While a busway plug is ON, this sliding piece must keep it from being fitted or removed and must cover a clamp screw. Positions are from the handle's axis on the end wall: rearward, up, outward. It runs on two 7 mm shoulder screws at (30, 119) and (30, -30), driven by a 16 mm tongue on a 45 mm arm, 27.7 mm down to ON and 9 mm up for reset. The busway flange's upper edge is at 70 up and its rear face at 118.5 rearward; the clamp screw is at 91 up and 11 outward, turned from the front. Guide and clamp reach 29 mm outward. At OFF, a padlock with a 7 mm shackle passes at (62, 154). A fitter may strike the flange with 150 N; 2,000 are made a year.

The slide goes round its neighbours in three bends: a foot on the wall, a web, a flange 30 mm out that clears the clamp by 1 mm, and an arm turned outward behind the busway. It is laser-cut from 2.5 mm S355 and powder-coated.

The arm ends in a finger. At OFF its tip is 4 mm above the flange; at ON it has dropped 24 mm behind it, with a gap of 1.75 mm. A window in the web lets a socket wrench reach the clamp screw at OFF, and at ON its upper edge has moved below the screw. A second window, 16.6 mm high, takes the tongue.

The slots are 43.6 mm long. Their ends stop the handle at ON and allow the 9 mm for reset. The padlock's hole is 8 mm.

Struck at ON, the 36 mm high arm sees 150 x 51 / 37.5 = 204 MPa in bending. Twist from the low finger raises this to an estimated 230 MPa, slightly over 0.6 of yield.

The part in CadQuery (millimetres):

```python
"""Hook slide. At ON its finger drops behind the busway's flange and its web covers the clamp screw.

X runs rearward, Y up and Z outward from the end wall; the handle's axis is at X 70, Y -14.
"""

from math import cos, radians, sin
import cadquery as cq

PLATE = 2.5
HEAVY = 3
PLATE_R = 2
PLAY = 0.2
PADLOCK = 8
SHOULDER_D = 7
PIVOT_HOLE = 7.3
DEPTH = 138
BUSWAY_FLANGE = 35
GUIDE_SEAT = 15.5
HUB_Z, OFF_ANGLE = -14, 12
THROW = 36
RESET = 7
OVERTRAVEL = 5
HUB_OUT = 5.5
CAM_R = 45
TONGUE_GAP = 16.6
SLIDE_OUT, SLIDE_Z = 32.5, (-60, 150)
SLIDE_WINDOW, SLIDE_RAIL = (11, 93), 7
HOOK_OUT, HOOK_Z, HOOK_CHAMFER, FINGER_W, FINGER_Z = 88.5, (91, 127), 14, 13, 60
SLIDE_FOOT_Y, SLIDE_WEB_Y, SLIDE_BACK_Y, SLIDE_CORNER = 90, 114, 148, 8
HOOK_Y = DEPTH + GUIDE_SEAT + BUSWAY_FLANGE + 3
EYE_NOTCH_Y, EYE_NOTCH_Z, EYE_NOTCH_OUT = 137, (-53, 5), 16  # room for a hook in the handle's rear eye
SLIDE_TOE = (55, 50)  # corner of the foot's wide part
SLIDE_SCREWS = [(100, z) for z in (105, -44)]
LOCK_Y = 132
LOCK_Z = 140


def polar(length, angle, start=(0, 0)):
    return start[0] + length * cos(radians(angle)), start[1] + length * sin(radians(angle))


def shifted(points, dx, dz):
    return [(x + dx, z + dz) for x, z in points]


CAM_Z = HUB_Z + CAM_R * sin(radians(OFF_ANGLE))
SLIDE_TRAVEL, SLIDE_RESET = (abs(polar(CAM_R, OFF_ANGLE - a, (0, HUB_Z))[1] - CAM_Z) for a in (THROW, -RESET - OVERTRAVEL))


def block(xs, ys, zs):
    """A box from edge to edge."""
    return cq.Workplane(origin=(xs[0], ys[0], zs[0])).box(xs[1] - xs[0], ys[1] - ys[0], zs[1] - zs[0], centered=False)


low, high = SLIDE_Z
far = HOOK_Y + PLATE
foot_under, foot_top = PLAY, PLAY + PLATE
flange_under, flange_top = SLIDE_OUT - PLATE, SLIDE_OUT
web_front, web_back = SLIDE_WEB_Y - PLATE / 2, SLIDE_WEB_Y + PLATE / 2
hook_front, hook_back = HOOK_Y - PLATE / 2, HOOK_Y + PLATE / 2

# the bent strip
slide = (
    cq.Workplane("XZ", origin=(0, high, 0))
    .polyline([
        (SLIDE_TOE[0], foot_under), (web_back, foot_under), (web_back, flange_under),
        (hook_back, flange_under), (hook_back, HOOK_OUT), (hook_front, HOOK_OUT),
        (hook_front, flange_top), (web_front, flange_top), (web_front, foot_top), (SLIDE_TOE[0], foot_top),
    ])
    .close()
    .extrude(high - low)
)
for x, z, radius in [
    (web_front, foot_top, PLATE_R), (web_back, foot_under, PLATE_R + PLATE),
    (web_back, flange_under, PLATE_R), (web_front, flange_top, PLATE_R + PLATE),
    (hook_front, flange_top, PLATE_R), (hook_back, flange_under, PLATE_R + PLATE),
]:
    slide = slide.edges("|Y").edges(cq.selectors.NearestToPointSelector((x, (low + high) / 2, z))).fillet(radius)

# its outline, slots and padlock hole
back = (
    cq.Workplane()
    .polyline([
        (SLIDE_BACK_Y - SLIDE_CORNER, low), (far, low), (far, HOOK_Z[0]), (SLIDE_BACK_Y, HOOK_Z[0]),
        (SLIDE_BACK_Y, low + SLIDE_CORNER),
    ])
    .close()
    .extrude(HOOK_OUT)
)
slots = (
    cq.Workplane()
    .pushPoints(shifted(SLIDE_SCREWS, 0, (SLIDE_TRAVEL - SLIDE_RESET) / 2))
    .slot2D(SLIDE_TRAVEL + SLIDE_RESET + SHOULDER_D, PIVOT_HOLE + PLAY, 90)
    .extrude(HOOK_OUT)
)
lock = cq.Workplane().center(LOCK_Y, LOCK_Z).circle(PADLOCK / 2).extrude(HOOK_OUT)
slide = (
    slide
    .cut(block((SLIDE_BACK_Y, far), (HOOK_Z[1], high), (0, HOOK_OUT)))
    .cut(block((0, SLIDE_FOOT_Y), (low, SLIDE_TOE[1]), (0, HOOK_OUT)))
    .cut(back)
    .cut(slots)
    .cut(lock)
)

# the finger
slide = slide.union(block((hook_front, hook_back), (FINGER_Z, HOOK_Z[0]), (HOOK_OUT - FINGER_W, HOOK_OUT)))
slide = slide.edges("|X").edges(">Z").edges(">Y").chamfer(HOOK_CHAMFER)
slide = (
    slide.edges("|X")
    .edges(cq.selectors.BoxSelector((0, low, 2 * SLIDE_OUT), (far, high, HOOK_OUT + 1)))
    .fillet(1.5)
)

# windows in the web, and the notch
web = (SLIDE_WEB_Y - 5, SLIDE_WEB_Y + 5)
slide = (
    slide
    .cut(block(web, SLIDE_WINDOW, (0, SLIDE_OUT - SLIDE_RAIL)))
    .cut(block(web, (CAM_Z - TONGUE_GAP / 2, CAM_Z + TONGUE_GAP / 2), (0, HUB_OUT + 2 * HEAVY)))
    .cut(block((SLIDE_FOOT_Y, EYE_NOTCH_Y), EYE_NOTCH_Z, (EYE_NOTCH_OUT, EYE_NOTCH_OUT + SLIDE_OUT)))
)

result = slide
```
